A small camera tilts in the nose of a toy quadcopter. This part closes its housing from behind, leads the cable out and limits the tilt. Datum: the tilt axis, z forward along the line of sight.

- The front half's rim is at z = -2.8 and 17.5 mm across. Its bore is round, 15.5 mm across behind a small chamfer. It has pilots for two 1.4 x 6 mm screws, 5.9 mm above and below the middle.
- The camera module's back is at z = -1. A foam pad on it, 7 x 3 x 1.5 mm, centred 2.4 mm above the middle, should be pinched by 0.5 mm.
- A flat cable, 6.6 mm wide, leaves straight back.
- The tilt should end at 20° up and 60° down. The craft offers two fixed edges: a rib 9.9 mm behind the axis and 5.5 below it, and the lower edge of a wall 3.9 mm behind and 10.2 above.
- The housing turns past the fuselage, so keep the back rounded.

One feature can do two jobs here. The cable needs a spout, and the spout can also be the stop. I make it 9.2 mm wide and 3.5 thick and run it back to z = -11.2. At 20° up its lower rear edge meets the rib, and at 60° down its upper face meets the wall.

The slot through it is 7.2 mm wide at its mouth and about 7.1 at the exit, so the 6.6 mm cable passes freely.

The rest is a shallow dome in ABS, 4 mm deep, with 1.15 mm walls and a large radius at the back. It is parted at the rim, and a blade on the core forms the slot, so no slide is needed.

A rib inside ends at z = -2 and pinches the foam, which holds the module forward. Two small tongues rise 1 mm into the front half's bore and line the halves up sideways, to about 0.1 mm. Up and down they leave some 0.8 mm of play in the round bore; there the 1.4 mm screws in their 1.6 mm holes hold the halves to 0.1 mm. The screw heads lie in wells, with their seats at z = -4.2.

The model, in CadQuery:

```python
"""Camera back."""

import math
import cadquery as cq

SIDES = (1, -1)
WALL = 0.9
DRAFT = 0.6
CLEAR_D = 1.6
HEAD_ROOM_D = 2.9
BARREL_R = 8.8
BARREL_BACK = -2.8
DOME_BACK = -6.8
SENSOR_BACK = -1
SENSOR_PAD, SENSOR_PAD_Y, SENSOR_PINCH = (7, 3, 1.5), 2.4, 0.5
FLEX_W = 6.6  # the image sensor's tail, 21 poles at 0.3
SPOUT_W, SPOUT_T, SPOUT_END, CAMERA_SCREW_Y, CAMERA_SCREW_SEAT = FLEX_W + 2.6, 3.4, -11.2, 5.9, -4.2


def about(middle, width):
    return middle - width / 2, middle + width / 2


def rib(xs, ys, z0, z1, draft=DRAFT):
    """A rib or pocket with its root or mouth at z0."""
    plane = cq.Plane((sum(xs) / 2, sum(ys) / 2, z0), (1, 0, 0), (0, 0, z1 - z0))
    return cq.Workplane(plane).rect(abs(xs[1] - xs[0]), abs(ys[1] - ys[0])).extrude(abs(z1 - z0), taper=draft)


def post(x, y, d, z0, z1, draft=DRAFT):
    """A boss or bore from z0 to z1, where it is d across."""
    height = abs(z1 - z0)
    root = d / 2 + height * math.tan(math.radians(draft))
    cone = cq.Solid.makeCone(root, d / 2, height, cq.Vector(x, y, z0), cq.Vector(0, 0, z1 - z0))
    return cq.Workplane(obj=cone)


def bore(body, x, y, d, z0, z1, lead=0.25):
    """A cored hole with a lead-in at z0."""
    hole = cq.Workplane("XY", origin=(x, y, z0)).circle(d / 2).extrude(z1 - z0)
    return body.cut(hole).cut(post(x, y, d, z0, z0 + math.copysign(lead, z1 - z0), 45))


def dome(inset):
    depth = BARREL_BACK - DOME_BACK - inset
    body = post(0, 0, 2 * (BARREL_R - 0.15 - inset), BARREL_BACK, DOME_BACK + inset, 1)
    return body.faces("<Z").edges().fillet(depth - 0.3)


inside = cq.Workplane("XY")
for side in SIDES:
    inside = inside.union(post(0, side * CAMERA_SCREW_Y, HEAD_ROOM_D + 2.1, DOME_BACK, BARREL_BACK))
    inside = inside.union(rib((side * 6.4, side * BARREL_R), about(0, 2), DOME_BACK, BARREL_BACK))
inside = inside.intersect(dome(WALL / 2))

back = (
    dome(0)
    .cut(dome(1.15))
    .union(inside)
    .union(rib(about(0, SPOUT_W), about(0, SPOUT_T + 0.08), DOME_BACK + WALL / 2, SPOUT_END))
    .cut(rib(about(0, FLEX_W + 0.6), about(0, 1.15), DOME_BACK + 1.3, SPOUT_END))
    .union(
        rib(
            about(0, SENSOR_PAD[0] - 1.4),
            (SENSOR_PAD_Y - 0.9, SENSOR_PAD_Y + 1.3),
            DOME_BACK + WALL / 2,
            SENSOR_BACK - SENSOR_PAD[2] + SENSOR_PINCH,
        )
    )
)
for side in SIDES:
    back = back.union(rib((side * 6.5, side * (BARREL_R - 1.2)), about(0, 1.8), BARREL_BACK, BARREL_BACK + 1, 6))
    back = back.cut(post(0, side * CAMERA_SCREW_Y, HEAD_ROOM_D, DOME_BACK - 1, CAMERA_SCREW_SEAT))
    back = bore(back, 0, side * CAMERA_SCREW_Y, CLEAR_D, CAMERA_SCREW_SEAT, BARREL_BACK, 0.15)

result = back
```
